A resin cabinet stands on four levelling feet and is rolled on four castors. One pad under each corner of its steel frame carries both. Datum: the cabinet's outer corner, x along the front, y inward.

- Above lies the frame: a post of 60 x 40 mm tube covers x 0 to 60, y 0 to 40; rails 40 mm wide run on from it along both sides. Their undersides are 118 mm above the floor.
- An M16 foot stands on the post's axis at (30, 20), base 68 mm across. Its nut sits inside the post.
- The castor is centred on (140, 80): plate 77 x 67 mm, four M8 screws from below at ±30.75 and ±25.75, overall height 100 mm, wheel trailing 30 mm.
- The wheel hangs at least 5 mm off the floor while the feet bear.
- Worst load is 1,000 N on one castor.
- Wet floors; 600 pads a year.

The pad has to join two supports that can't share one axis, so it is a flat plate reaching from the post to the castor: 190 x 130 mm. It is laser-cut from S235, which welds to the frame, and then tumbled so that no sharp edge is left near the floor. Once welded on, it is painted with the frame, since bare S235 would rust on wet floors.

Thickness is 8 mm. That gives the M8 castor screws one diameter of thread in the plate itself, with no loose nuts above, and leaves the wheel 118 - 8 - 100 = 10 mm off the floor. The castor's centre lies 40 mm beyond the front rail, and its wheel up to 70 mm. Bending there is 1,000 x 70 / (190 x 8² / 6) = 35 MPa, far below yield.

The foot's stud passes a plain 17.5 mm hole, since its thread is in the nut above. Corners are rounded to 4 mm.

The part in CadQuery (millimetres):

```python
"""Corner pad."""

import cadquery as cq


def both(size, middle=0):
    return middle - size, middle + size


def grid(xs, ys):
    return [(x, y) for x in xs for y in ys]


CLEAR = {3: 3.4, 4: 4.5, 5: 5.5, 6: 6.6, 8: 9, 16: 17.5}
CASTOR_HOLES = grid(both(30.75), both(25.75))
TUBE_W = 60
TUBE_D = 40
PAD_L, PAD_W, PAD_T, CASTOR_AT = 190, 130, 8, (140, 80)


def make_corner_pad():
    return (
        cq.Workplane("XY")
        .box(PAD_L, PAD_W, PAD_T, centered=(False, False, True))
        .edges("|Z")
        .fillet(4)
        .faces(">Z")
        .workplane(origin=(0, 0, PAD_T / 2))
        .pushPoints([(TUBE_W / 2, TUBE_D / 2)])
        .hole(CLEAR[16])
        .pushPoints([(CASTOR_AT[0] + x, CASTOR_AT[1] + y) for x, y in CASTOR_HOLES])
        .hole(8)
    )


result = make_corner_pad()
```
